A 26 kg spraying drone lands on two 16 mm aluminium tubes, and something soft must meet the ground first. On each tube, two leg joints stand with 100 mm free between them at the tube, 99 mm just over it, where the joints widen to take the legs, and 163 mm free from each joint to the tube's end. The joints reach 11.5 mm below the tube's axis. Three cushions go on each tube: one in the middle, one at each end. They are pushed on by hand, stay put without glue and share the weight, 43 N each at rest. 18,000 a year, on stubble, mud and gravel.

A round tube that may touch down at any angle wants a cushion all round it, so this is a sleeve of extruded sponge tube, simply cut to length. It needs no mould, and a torn one costs little to replace.

The bore is 15 mm on a 16 mm skid. The foam stretches on and grips by itself. Outside it measures 30 mm, which puts it 3.5 mm lower than the leg joints; a normal landing squashes foam before plastic meets stone.

At 98 mm it fits between the joints with 1 mm at each end, 0.5 mm at the top where they widen, and the same length serves the outer places, so there is one part to stock. When it is squashed by 0.9 mm, the contact is 10 mm wide. On 98 mm of length, 43 N then press with only 0.044 MPa. How far a hard landing goes beyond that has to be tried.

The part in CadQuery (millimetres):

```python
"""Skid foam."""

import cadquery as cq

RELAXED = 0.945  # bore of a rubber or foam sleeve, as a share of the tube that stretches it
SKID_D = 16
FOAM_D = 30
FOAM_L = 98
FOAM_WALL = (FOAM_D - round(RELAXED * SKID_D)) / 2

result = (
    cq.Workplane("YZ", origin=(-FOAM_L / 2, 0, 0))
    .circle(FOAM_D / 2)
    .circle(FOAM_D / 2 - FOAM_WALL)
    .extrude(FOAM_L)
)
```
